- Ties together the screw bearing and two guide rods of a small vertical lift, on top of a carriage plate. Datum: the screw's axis, at the plate's top face.
- Rods: 12 mm, at x = ±58, hanging down through 12.2 mm holes in the plate. Each has an M6 thread in its upper end.
- Bearings: two, 22 mm outside. The lower one sits in the plate and stands 2 mm out of it; the upper one ends at z = 9.
- Motor housing: 45 mm across, its lower face at z = 12, with a 21.96 mm spigot that reaches down to z = 10. Four M4 screws on a 35 mm circle, at 45°, come up from under the plate into it.
- Belt clamps stand at y = -16 and beyond, from x = 51 outward on both sides.
- Load: up to 150 N along the rods, shared or on one alone, up or down.
- 50 a year.

If the rods aren't at the right distance from the screw, the lift binds. So one piece holds all three, and the bores that matter open downward, to be machined in one clamping.

The bridge is milled from 6061, 12 mm thick to fill the space under the housing. Its 22 mm middle bore goes right through. The lower bearing stands 2 mm into it and centres the bridge on the plate; the housing's spigot enters from above, so all three share one axis.

Each rod has a seat 12 mm across and 8 mm deep. Above it 4 mm remain, with a 6.6 mm hole for an M6 screw that pulls the rod up against the floor of its seat. Height needs no setting.

The outline joins a 46 mm circle in the middle to 24 mm ends by straight flanks. That leaves 6 mm of wall round the rods and clears the belt clamps by more than 2 mm. Four 4.5 mm holes pass the housing's screws.

CAD program (FreeCAD, mm):

```python
"""Rod bridge."""

import math
import FreeCAD as App
import Part
from FreeCAD import Vector

UP = Vector(0, 0, 1)
DOWN = Vector(0, 0, -1)
SIDES = (-1, 1)
CLEAR = {3: 3.4, 4: 4.5, 5: 5.5, 6: 6.6}
LEAD_IN = 0.5
THRUST = (8, 22, 7)
ROD_X = 58
ROD_D = 12
ROD_SEAT = 8
RODS = [(s * ROD_X, 0) for s in SIDES]
BRIDGE_T, BRIDGE_R = 12, (23, 12)
HOUSING_SPOTS = [(17.5 * math.cos(a), 17.5 * math.sin(a)) for a in map(math.radians, range(45, 360, 90))]


def holes(part, spots, d, depth=None):
    """Plain holes, from the underside up; through, if no depth is given."""
    for x, y in spots:
        part = part.cut(Part.makeCylinder(d / 2, depth or BRIDGE_T, Vector(x, y, 0)))
    return part


def lead_in(part, spots, d, z=0, axis=UP):
    """Widen the mouths of holes that run into the part along axis."""
    for x, y in spots:
        part = part.cut(Part.makeCone(d / 2 + LEAD_IN, d / 2, LEAD_IN, Vector(x, y, z), axis))
    return part


def bridge_outline():
    middle, end = BRIDGE_R
    lean = math.asin((middle - end) / ROD_X)
    sin, cos = math.sin(lean), math.cos(lean)
    mx, my = middle * sin, middle * cos
    ex, ey = ROD_X + end * sin, end * cos
    tip = ROD_X + end
    edges = [
        Part.Arc(Vector(-mx, -my, 0), Vector(0, -middle, 0), Vector(mx, -my, 0)).toShape(),
        Part.LineSegment(Vector(mx, -my, 0), Vector(ex, -ey, 0)).toShape(),
        Part.Arc(Vector(ex, -ey, 0), Vector(tip, 0, 0), Vector(ex, ey, 0)).toShape(),
        Part.LineSegment(Vector(ex, ey, 0), Vector(mx, my, 0)).toShape(),
        Part.Arc(Vector(mx, my, 0), Vector(0, middle, 0), Vector(-mx, my, 0)).toShape(),
        Part.LineSegment(Vector(-mx, my, 0), Vector(-ex, ey, 0)).toShape(),
        Part.Arc(Vector(-ex, ey, 0), Vector(-tip, 0, 0), Vector(-ex, -ey, 0)).toShape(),
        Part.LineSegment(Vector(-ex, -ey, 0), Vector(-mx, -my, 0)).toShape(),
    ]
    return Part.Face(Part.Wire(edges))


bridge = bridge_outline().extrude(Vector(0, 0, BRIDGE_T))
bridge = holes(bridge, [(0, 0)], THRUST[1])
bridge = lead_in(bridge, [(0, 0)], THRUST[1])
bridge = lead_in(bridge, [(0, 0)], THRUST[1], BRIDGE_T, DOWN)
bridge = holes(bridge, RODS, ROD_D, ROD_SEAT)
bridge = lead_in(bridge, RODS, ROD_D)
bridge = holes(bridge, RODS, CLEAR[6])
bridge = holes(bridge, HOUSING_SPOTS, CLEAR[4])

result = bridge
Part.show(result)
```
